This inner half of a toy robot's left shin closes on an outer half and traps a thigh plate, 1.1 to 4.1 mm from the seam, whose holes lie at (-1.4, 36.1) and (-7.8, 36.8), y backward and z up. The outer half takes 2.2 mm pins there, in posts that reach 1.1 mm over the seam to the thigh, and a 2.0 mm peg at (-4, 12.8), all 2.8 mm deep from the seam; a toe pivots on a 2.4 mm pin at (-10.8, 10.8), a heel spur on a 2.4 mm bar at (12.9, 8.6) that enters from below, the sole has a 5.1 x 1.6 mm slot near (-2.8, 5.4), and a 1.5 mm cover hinges on a bar at (1.2, 8.3) and shuts with a 2.0 mm peg at (-13.2, 36.6). Above z = 25 moving parts pass 7.5 mm from the seam, clipping the leg on loads the rear pin with 31 N and the front with 11, and 200,000 are needed yearly.

I make it an ABS shell with 1.4 mm walls, 5.5 deep. With the cover on, the calf reaches 7.0 of the 7.5 mm allowed.

The two 2.2 mm pins stand on the inner wall, pass through the thigh and end 2.4 beyond the seam, so they hold the leg and close the shin at once. The front pin, taken as free at its end, sees 11.25 x 1.5 / 1.05 = 16 MPa. The rear one is held at both ends and sees 31 x 3 / 8 / 1.05 = 11 MPa. A 2.0 mm ankle peg keeps the halves from turning.

The heel grips the spur's bar in a 2.2 mm bore that opens downward. A slit 10 mm long makes the heel's rear wall its spring. A finger, 8.05 mm out but below z = 15, holds the cover's bar; a window behind it lets the mould's core form its underside without a slide. One tab enters the sole.

The part in build123d (millimetres):

```python
"""Inner shin left."""

import functools
import math
from build123d import *

WALL = 1.4
DRAFT = 1.0
RIB_DRAFT = 0.6
PLAY = 0.2  # running fits, on the diameter
TIGHT = 0.1  # how far a clip is sprung open on its bar
SPRUNG = 0.2  # the same for a long, soft spring, here the heel
SOCKET_GRIP, CRUSH = 0.02, 0.2  # a socket's bore is this much under its peg, and the tips of its three ribs this much, on the diameter
SOCKET_SLOT = 0.4  # a slotted socket is this much longer than its peg is thick
BARB = 0.2  # a clip's throat is this much narrower than its bore
LEAD = 0.3  # lead-in of pegs and sockets
PEG_D = 2.0
PEG_LENGTH = 2.4
BOSS_D = 4.0
LEG_LENGTH = 46.0
SHIN_LEAN, SHIN_SEAT = 7, (-0.4, 5.1)  # the shin leans forward, and stands with this point on the middle of the sole
THIGH_PINS, THIGH_PIN_D = [(-3.6, -11.4), (-10, -11.4)], 2.2
INNER_DEPTH, OUTER_DEPTH, HEEL_HALF = 5.5, 10.0, 3.8
CALF = [(-16, 15.3, 1), (7, 15.3, 1), (7, 27), (9, 30.5, 1), (9, 35, 1.5), (-4.5, 41.5, 3), (-16, 41.5, 2)]
CALF_BEVELS = [0.6, 0.6, 0.8, 0.8, 1.6, 2.4, 3.0]
KNEE = [(-16.4, 33.5), (-11.5, 33.5), (-11.5, 44.4, 1.2), (-16.4, 44.4, 1.8)]
CUFF = [(-16.5, 14.9), (-6, 14.9), (-6, 19), (-16.5, 19)]
SHANK = [(-7.3, 5.95, 0.5), (6.5, 4.25, 0.5), (6.5, 20), (-7.3, 20)]
HEEL = [(3, 4.9), (13, 3.7, 2), (15.9, 7, 1), (15.9, 23.5, 1), (12, 27.4, 1), (3, 25)]
ANKLE = [(-15.6, 8, 2.4), (-3.6, 8), (-3.6, 19), (-12, 19), (-15.6, 13, 3)]
ANKLE_DEPTHS = (3.7, 8.9)
TOE_AXIS, JAW_AXIS, HINGE_PIN_D = (-10.8, 10.8), (12.9, 8.6), 2.4
HEEL_SLIT = (10, 1.6)
SHIN_PEG = (-4, 12.8)
SHIN_TAB_PITCH, SHIN_TAB = 4.8, (5.0, 1.6, 3.2)
INNER_VENTS, INNER_VENT = [(-4.4, 19.8), (-4, 25.2), (-3.6, 30.6)], (16, 3.2, -24)
DIMPLE = [(-17, 27.5), (-16, 27.5), (-14.8, 33), (-17, 33)]
DIMPLE_HALF = 2.2
COVER_THICK, COVER_HINGE, COVER_FINGER_WIDTH = 1.5, (1.2, 8.3), 4.0
COVER_FINGER = [(-1.2, 4.7), (0.8, 4.7), (0.8, 1.8), (-0.2, 1.8), (-0.2, 0.8), (0.8, 0.8), (0.8, -0.4), (0.45, -0.7), (0.45, -1), (1, -1.5), (1.8, -1.5), (1.8, 5.3), (1.2, 5.9), (-1.2, 5.9)]
COVER_PEG = (-13.2, 36.6)
SOLE_Y, SOLE_TOP = 1.2, 4.0
SIDE = Plane.YZ
FRONT = Plane.XZ  # sketches of (x, z), stacked along -y


def slope(degrees):
    return math.tan(math.radians(degrees))


def polar(radius, degrees, centre=(0, 0)):
    return centre[0] + radius * math.cos(math.radians(degrees)), centre[1] + radius * math.sin(math.radians(degrees))


def hinge(at, degrees=0.0, x=0.0):
    """A frame at (y, z), turned about x."""
    return Pos(x, *at) * Rot(degrees, 0, 0)


def point(frame, *at):
    return list((frame * Pos(*at)).position)


def rectangle(u0, u1, v0, v1, radius=0):
    return [(u0, v0, radius), (u1, v0, radius), (u1, v1, radius), (u0, v1, radius)]


def centred(size, at=(0, 0), radius=0):
    return rectangle(at[0] - size[0] / 2, at[0] + size[0] / 2, at[1] - size[1] / 2, at[1] + size[1] / 2, radius)


def turned_by(points, degrees, to=(0, 0)):
    c, s = math.cos(math.radians(degrees)), math.sin(math.radians(degrees))
    return [(to[0] + c * u - s * v, to[1] + s * u + c * v, *rest) for u, v, *rest in points]


def inset(points, by):
    """The outline with its edges moved inward, all by one amount or each by its own; corner radii follow."""
    corners = [Vector(p[0], p[1]) for p in points]
    by = by if isinstance(by, list) else [by] * len(points)
    hand = math.copysign(1, sum(a.cross(b).Z for a, b in zip(corners, corners[1:] + corners[:1])))
    moved = []
    for k, corner in enumerate(corners):
        a, b = (corner - corners[k - 1]).normalized(), (corners[(k + 1) % len(corners)] - corner).normalized()
        sine = a.cross(b).Z * hand
        spot = corner + (b * by[k - 1] - a * by[k]) / sine
        radius = points[k][2] if len(points[k]) > 2 else 0
        moved.append((spot.X, spot.Y, radius and max(radius - math.copysign(1, sine) * min(by[k - 1], by[k]), 0.25)))
    return moved


def outline(points, plane, height=0.0):
    """A sketch through points (u, v) or (u, v, corner radius), at that height above the plane."""
    corners, turns = [plane.from_local_coords((p[0], p[1], height)) for p in points], []
    for k, corner in enumerate(corners):
        a, b = (corners[k - 1] - corner).normalized(), (corners[(k + 1) % len(corners)] - corner).normalized()
        radius, half = points[k][2] if len(points[k]) > 2 else 0, math.acos(a.dot(b)) / 2
        reach = radius / math.tan(half)
        turns.append((corner + a * reach, corner + (a + b).normalized() * (radius / math.sin(half) - radius), corner + b * reach))
    edges = []
    for turn, following in zip(turns, turns[1:] + turns[:1]):
        if (turn[0] - turn[2]).length > 1e-6:
            edges.append(Edge.make_three_point_arc(*turn))
        edges.append(Edge.make_line(turn[2], following[0]))
    return Face(Wire(edges))


def pad(points, start, end, plane=SIDE, draft=0.0, bevel=0.0, mode=Mode.ADD):
    """Extrudes an outline from start to end, narrowing by the draft; bevel breaks the far edge, all round or edge by edge."""
    if not draft and not bevel:
        return extrude(outline(points, plane, start), amount=end - start, dir=plane.z_dir, mode=mode)
    deep = max(bevel) if isinstance(bevel, list) else bevel
    shoulder = end - math.copysign(deep, end - start)
    narrow = inset(points, abs(shoulder - start) * slope(draft))
    sections = [outline(points, plane, start), outline(narrow, plane, shoulder)]
    if deep:
        sections.append(outline(inset(narrow, bevel), plane, end))
    return loft(sections, ruled=True, mode=mode)


def lathe(profile, at=(0, 0), plane=SIDE, mode=Mode.ADD):
    """Revolves a profile of (radius, height) about the plane's normal through at."""
    centre = plane.from_local_coords(at)
    return revolve(outline(profile, Plane(centre, plane.x_dir, -plane.y_dir)), Axis(centre, plane.z_dir), mode=mode)


def peg(at, d, start, end, plane=SIDE, draft=0.0, lead=0.0, mode=Mode.ADD):
    """A round peg of diameter d at its free end, with a lead-in there."""
    way, r = math.copysign(1, end - start), d / 2
    tip = [(r, end - way * lead), (r - lead, end)] if lead else [(r, end)]
    return lathe([(0, start), (r + abs(end - start) * slope(draft), start), *tip, (0, end)], at, plane, mode)


def hole(at, d, mouth, floor, plane=SIDE, draft=0.0, lead=0.0):
    """A round hole of diameter d at its floor, with a lead-in at its mouth."""
    way, wide = math.copysign(1, floor - mouth), d / 2 + abs(floor - mouth) * slope(draft)
    rim = [(wide + lead, mouth), (wide, mouth + way * lead)] if lead else [(wide, mouth)]
    return lathe([(0, mouth), *rim, (d / 2, floor), (0, floor)], at, plane, Mode.SUBTRACT)


def slot(at, length, width, degrees=0):
    """The outline of a round-ended slot."""
    return turned_by(centred((length, width), radius=width / 2 - 0.05), degrees, at)


def clip(at, bar, degrees, reach, slit, start, end, plane=SIDE, tight=TIGHT, draft=0.0):
    """Cuts a C-clip that is sprung on its bar; the mouth opens toward degrees and flares out to reach, and a slit (length, width) runs back from its middle."""
    half, neck, (length, width) = (bar - tight - BARB) / 2, 0.25 * bar, slit
    mouth = [(0, -half), (neck, -half), (reach + 0.2, -half - LEAD), (reach + 0.2, half + LEAD), (neck, half), (0, half)]
    hole(at, bar - tight, start, end, plane)
    pad(turned_by(mouth, degrees, at), start, end, plane, mode=Mode.SUBTRACT)
    pad(turned_by(slot((-length / 2, 0), length, width), degrees, at), start, end, plane, draft=-draft, mode=Mode.SUBTRACT)


def crush_rib(at, degrees):
    """The section of a sharp rib whose tip is at a point, with its root toward degrees."""
    return turned_by([(0, 0), (0.4, -0.23), (0.4, 0.23)], degrees, at)


def socket(at, d, mouth, floor, plane=SIDE, room=-SOCKET_GRIP):
    """A bore for a peg of diameter d. Its ribs are crushed by the peg, so it still grips at the loose end of the moulding tolerance, or with room round the peg."""
    way, r = math.copysign(1, floor - mouth), (d + room) / 2
    with BuildPart(mode=Mode.PRIVATE) as bore:
        lathe([(0, mouth), (r + LEAD, mouth), (r, mouth + way * LEAD), (r, floor), (0, floor)], at, plane)
        for degrees in (30, 150, 270):
            pad(crush_rib(polar((d - CRUSH) / 2, degrees, at), degrees), mouth + way * LEAD, floor, plane, mode=Mode.SUBTRACT)
    add(bore.part, mode=Mode.SUBTRACT)


SHIN_ON_FOOT = hinge((SOLE_Y, SOLE_TOP), SHIN_LEAN) * hinge(SHIN_SEAT).inverse()
SHIN_PINS = [tuple(point(SHIN_ON_FOOT.inverse(), 0, y, z + LEG_LENGTH)[1:]) for y, z in THIGH_PINS]
SHIN_SLOT_ANGLE = math.degrees(math.atan2(SHIN_PINS[0][1] - SHIN_PEG[1], SHIN_PINS[0][0] - SHIN_PEG[0]))  # the ankle's slot points at the rear pin


@functools.cache
def shin_body(outer, wall=0.0):
    """A half shin as one solid toward +x, or the room that lies a wall inside it."""
    depth = (OUTER_DEPTH if outer else INNER_DEPTH) - wall
    with BuildPart() as body:
        pad(inset(CALF, wall), 0, depth, draft=DRAFT, bevel=[b * (1 - wall / 4) for b in CALF_BEVELS] if outer else 0.8 - wall / 2)
        pad(inset(SHANK, wall), 0, depth - 3 * outer, draft=DRAFT, bevel=[2.4, 2.4, 0.3, 0.3] if outer else 0.3)
        pad(inset(KNEE, wall), 0, INNER_DEPTH - 0.4 - wall, draft=DRAFT, bevel=[0.2, 0.4, 1.8 - wall, 0.7] if wall < 1 else 0)
        pad(inset(ANKLE, wall), 0, ANKLE_DEPTHS[outer] - wall, draft=DRAFT, bevel=[0.4, 0.4, 0.4, 1.7 - wall, 1.7 - wall])
        pad(inset(HEEL, wall), 0, HEEL_HALF - wall, draft=DRAFT, bevel=0.4)
    return body.part


@functools.cache
def shin_recesses(outer):
    """What the core forms in the outside of a half shin: the dimple, and the way in for the thigh."""
    with BuildPart() as recesses:
        pad(DIMPLE, 0, DIMPLE_HALF)
        if not outer:
            pad(rectangle(KNEE[1][0], 4.6, 35, 46), 0, INNER_DEPTH - WALL, draft=DRAFT)
    return recesses.part


def shin_half(outer):
    """All that the inner and the outer half share, drawn toward +x."""
    with BuildPart() as ribs:
        pad(rectangle(DIMPLE[0][0], DIMPLE[2][0] + WALL, DIMPLE[0][1] + 1, DIMPLE[2][1] + 1), 0, OUTER_DEPTH, draft=-RIB_DRAFT)
        if outer:
            pad(slot(SHIN_PEG, BOSS_D + SOCKET_SLOT, BOSS_D, SHIN_SLOT_ANGLE), 0, OUTER_DEPTH, draft=-RIB_DRAFT)
        else:
            peg(SHIN_PEG, BOSS_D, OUTER_DEPTH, 0, draft=RIB_DRAFT)
    with BuildPart() as half:
        add(shin_body(outer))
        pad(CUFF, 0, (OUTER_DEPTH - 0.2) if outer else INNER_DEPTH - 0.3, draft=DRAFT, bevel=[0.1, 0.1, 0.1, 2.8 if outer else 0.6])
        add(shin_body(outer, WALL), mode=Mode.SUBTRACT)
        add(ribs.part & shin_body(outer, WALL / 2))
        add(shin_recesses(outer), mode=Mode.SUBTRACT)
        hole(TOE_AXIS, HINGE_PIN_D + PLAY / 2, ANKLE_DEPTHS[outer], ANKLE_DEPTHS[outer] - WALL)
        clip(JAW_AXIS, HINGE_PIN_D, -90, JAW_AXIS[1] - HEEL[1][1], HEEL_SLIT, 0, HEEL_HALF, tight=SPRUNG)
        y, (width, thick, length) = SHIN_TAB_PITCH / 2 * (1 if outer else -1), SHIN_TAB  # each half has one of the sole's two tabs
        for top, start in ((0.8, 0), (-0.1, -width / 2)):
            pad(turned_by(rectangle(y - thick / 2, y + thick / 2, -length, top, LEAD), -SHIN_LEAN, SHIN_SEAT), start, width / 2)
    return half.part


def finger_window():
    """The way through the inner shin's wall for the core that forms the underside of the cover's finger."""
    (y, z), half = COVER_HINGE, COVER_FINGER_WIDTH / 2
    return rectangle(y - half, y + half, z + min(v for _, v in COVER_FINGER), z + COVER_FINGER[0][1])


def make_inner_shin_right():
    y, z = COVER_HINGE
    with BuildPart() as half:
        add(shin_half(False))
        for at in SHIN_PINS:
            peg(at, THIGH_PIN_D, INNER_DEPTH - WALL, -PEG_LENGTH, lead=LEAD)
        peg(SHIN_PEG, PEG_D, 0, -PEG_LENGTH, lead=LEAD)
        for at in INNER_VENTS:
            pad(slot(at, *INNER_VENT), INNER_DEPTH - WALL, INNER_DEPTH, mode=Mode.SUBTRACT)
        pad(finger_window(), INNER_DEPTH - WALL, INNER_DEPTH, mode=Mode.SUBTRACT)
        pad(turned_by(COVER_FINGER, 0, (INNER_DEPTH + COVER_THICK / 2, z)), -y - COVER_FINGER_WIDTH / 2, -y + COVER_FINGER_WIDTH / 2, FRONT)
        socket(COVER_PEG, PEG_D, INNER_DEPTH, INNER_DEPTH - 2)
    return half.part


part = make_inner_shin_right()

with BuildPart() as other:
    mirror(part, about=Plane.YZ)

result = other.part
```
